This is the lid of a toy's battery box. Datum: on the underside, at mid-width and 28.5 mm ahead of the rear wall's outside, y rearward, z up.

- Base: 89.4 mm wide, y -33 to 28.5, rim at z 7. Ramped barbs on both ends, 5.8 mm wide, at y -9.5 and 14.5, z 1.5 to 4. Posts at x ±41, y -14.5 end at z 14.8; ST2.2 screws rise through them to z 20.7.
- Switch knob at the centre: 7 × 4.5 mm, sliding 2 mm along y. Its flange's top is at z 21.
- Four sockets at the rear, x ±7 and ±21, up to 6.4 mm wide, below z 14.1.
- Battery pack: 45.5 × 21.2 mm, centred at y -19, top at z 12. Hold it down and let any gas out.

Arms stand at x ±47, and a moving rack passes at z 23.7. A child must not get in without a tool. 100,000 a year.

The height follows from the switch: its flange at 21 mm, 0.3 mm of play and a 1.2 mm roof make 22.5 mm, under the rack. End plates outside the base make 92 mm of width, which fits between the arms.

The lid is moulded in ABS. Windows of 6.4 × 3 mm in the end plates catch the base's barbs and need the mould's two slides. The barbs are ramped and would let go to a pull, so the screws do the real holding. Two bosses come down from the roof to the posts at z 14.8 and take 5.8 mm of thread each. The top stays free of screws.

The knob's slot is 7.8 × 7.5 mm, which leaves room for the 2 mm of travel. Notches in the rear wall open downward over the sockets, so they need no slide. Two ribs end 0.3 mm above the pack. A slot of 2.6 × 8 mm in the roof lets gas out.

The part in build123d (millimetres):

```python
"""Box cover."""

import math
from build123d import *

WALL = 1.2
RIB = 1.0  # at its tip
DRAFT = 0.6  # degrees
SHUT_OFF = 3  # where the halves of a mould shut on each other
PLAY = 0.1
LEAD_IN = 0.3
SCREW_L = 6.5
PILOT_D = 1.75
BOSS_D = 4.4
BOX_W = 92
BOX_D = 57
BOX_H = 22.5
BOX_BULGE = 4.5  # the front stands ahead of the end plates
BOX_R = 5
BOX_SEAM = 7
CATCH_Y = (-9.5, 14.5)
CATCH_WINDOW = (6.4, 3)
CATCH_Z = 1.5
VENT_AT = (-41.3, 0)
VENT = (2.6, 8)
BOX_SCREWS = [(x, -14.5) for x in (-41, 41)]  # from below, one at each end wall: the cover comes off only with a tool, to renew the pack
COVER_BOSS = BOX_H - WALL - SCREW_L  # where the cover's bosses meet the base's
BOARD_Z = 14.1
DC_SOCKET_PIN = 1.3  # centre pin
DC_SOCKET_WIDE = 6.4  # body width
DC_SOCKET_HIGH = 6.5  # height of the front block
DC_SOCKET_LEN = 11.5  # body length
DC_SOCKET_FRONT = 10.8  # from the centre pin's terminal to the front face
DC_SOCKET_AXIS = 3.6  # the plug's axis below the board
DC_SOCKET_DEEP = 8.5  # depth that the plug enters
DC_SOCKET_SLEEVE = 5  # from the centre pin's terminal forward to the sleeve's
DC_SOCKET_SIDE = [3.3, 2.5]  # the switch's terminal: sideways, forward
DC_SOCKET_SLOT = (2, 0.8)  # plated, in the board
PANEL_JACK = {"barrel": 3.5, "pin": DC_SOCKET_PIN, "body": (DC_SOCKET_WIDE, DC_SOCKET_LEN, DC_SOCKET_HIGH), "axis": DC_SOCKET_AXIS, "deep": DC_SOCKET_DEEP, "grip": 6.5, "hole": DC_SOCKET_SLOT,
              "tabs": ((0, DC_SOCKET_FRONT, 0), (0, DC_SOCKET_FRONT - DC_SOCKET_SLEEVE, 0), (DC_SOCKET_SIDE[0], DC_SOCKET_FRONT - DC_SOCKET_SIDE[1], 90))}
LOAD_JACK = {"barrel": 2.5, "pin": 0.7, "body": (5, 9.5, 5), "axis": 2.6, "deep": 7, "grip": 5.5, "hole": (1.3, 1.3), "tabs": ((0, 8.8, 0), (0, 4.5, 0))}
JACK_PITCH = 14
JACKS = [((k - 1.5) * JACK_PITCH, jack) for k, jack in enumerate((PANEL_JACK, PANEL_JACK, LOAD_JACK, LOAD_JACK))]  # right panel, left panel, motor, lamp
SWITCH_AT = (0, 0)  # middle of the knob's travel, under a gap in the moving rack: the knob stands higher than the rack's lowest point
SWITCH_TRAVEL = 2
SLIDER = (4.5, 7, 6)  # along and across its travel, and height over the cover
PACK_AT = (0, -19, WALL)
PACK = (45.5, 21.2, 10.8)  # two HR03 cells, welded together in a sleeve: no other cell can be put in and charged
PACK_PLAY = 0.3
PACK_RIBS = (-13, 13)
LEAN = math.tan(math.radians(DRAFT))
ON_FLOOR = (Align.CENTER, Align.CENTER, Align.MIN)


def post(places, d, tip, root, mode=Mode.ADD, lean=LEAN):
    """Round bosses or cored holes along z: d across at the tip, wider by their draft at the root."""
    length = abs(root - tip)
    with Locations(*[Location((x, y, tip), (0 if root > tip else 180, 0, 0)) for x, y in places]):
        if lean:
            Cone(d / 2, d / 2 + lean * length, length, align=ON_FLOOR, mode=mode)
        else:
            Cylinder(d / 2, length, align=ON_FLOOR, mode=mode)


def pilots(places, mouth, floor):
    """Cored holes for tapping screws, at their size half way down the thread."""
    post(places, PILOT_D - 2 * LEAN * (abs(floor - mouth) - SCREW_L / 2), floor, mouth, Mode.SUBTRACT)


def block(places, size, root, tip, r=0, mode=Mode.ADD, taper=DRAFT):
    """Rounded blocks or pockets along z: of that size at the root, narrower by their draft at the tip."""
    with BuildSketch() as outline:
        RectangleRounded(*size, r) if r else Rectangle(*size)
    solid = extrude(outline.sketch, abs(tip - root), taper=taper, mode=Mode.PRIVATE)
    with Locations(*[Location((x, y, root), (0 if tip > root else 180, 0, 0)) for x, y in places]):
        add(solid, mode=mode)


def rib(places, size, tip, root, mode=Mode.ADD):
    """Ribs along z, of that size at the tip."""
    block(places, [s + 2 * LEAN * abs(tip - root) for s in size], root, tip, mode=mode)


BOX_BODY = (BOX_W - 2 * WALL - 2 * PLAY, BOX_D + BOX_BULGE)  # between the end plates


def box_body(tip, inset=0):
    """The part of the box between its end plates, from the seam to the height tip."""
    with BuildPart() as body:
        block([(0, -BOX_BULGE / 2)], [s - 2 * inset for s in BOX_BODY], BOX_SEAM, tip, BOX_R - inset)
        block([(0, BOX_D / 4)], (BOX_BODY[0] - 2 * inset, BOX_D / 2 - 2 * inset), BOX_SEAM, tip, WALL + 0.5 - inset)
        if not inset:
            fillet(body.faces().sort_by(Axis.Z)[-1 if tip > BOX_SEAM else 0].edges(), 0.8)
    return body.part


def box_gap():
    """The room for the base between the cover's end plates."""
    with BuildPart() as gap:
        block([(0, 0)], (BOX_W - 2 * WALL + 0.1, BOX_W), 0, BOX_SEAM)
    return gap.part


def socket_notches():
    with BuildPart() as notches:
        for x, jack in JACKS:
            block([(x, BOX_D / 2)], (jack["body"][0] + 1.4, 6), BOX_SEAM, BOARD_Z + LEAD_IN, taper=SHUT_OFF)
    return notches.part


roof, inner = BOX_H - WALL, BOX_W - 2 * WALL + 0.1
with BuildPart() as body:
    block([(0, 0)], (BOX_W, BOX_D), 0, BOX_H, 0.6)
    fillet(body.faces().sort_by(Axis.Z)[-1].edges(), 0.3)
    add(box_body(BOX_H))
    add(box_gap(), mode=Mode.SUBTRACT)
    block([(0, -0.1)], (inner - 2 * BOX_SEAM * LEAN, BOX_D - 2 * WALL - 0.4), BOX_SEAM, roof, 1, Mode.SUBTRACT)
    add(box_body(roof, WALL), mode=Mode.SUBTRACT)
    with Locations(*[(x, y, CATCH_Z + CATCH_WINDOW[1] / 2) for x in (-BOX_W / 2, BOX_W / 2) for y in CATCH_Y]):
        Box(4 * WALL, *CATCH_WINDOW, mode=Mode.SUBTRACT)
    with BuildSketch(Plane.XY.offset(roof)):
        with Locations(VENT_AT):
            RectangleRounded(*VENT, 0.8)
        with Locations(SWITCH_AT):
            RectangleRounded(SLIDER[1] + 0.8, SLIDER[0] + SWITCH_TRAVEL + 1, 0.8)
    extrude(amount=WALL, mode=Mode.SUBTRACT)
    add(socket_notches(), mode=Mode.SUBTRACT)
    rib([(x, PACK_AT[1]) for x in PACK_RIBS], (RIB, PACK[1] - PACK[2] + 2), PACK_AT[2] + PACK[2] + PACK_PLAY, roof)  # hold the pack down
    post(BOX_SCREWS, BOSS_D, COVER_BOSS, roof)
    pilots(BOX_SCREWS, COVER_BOSS, roof)

result = body.part
```
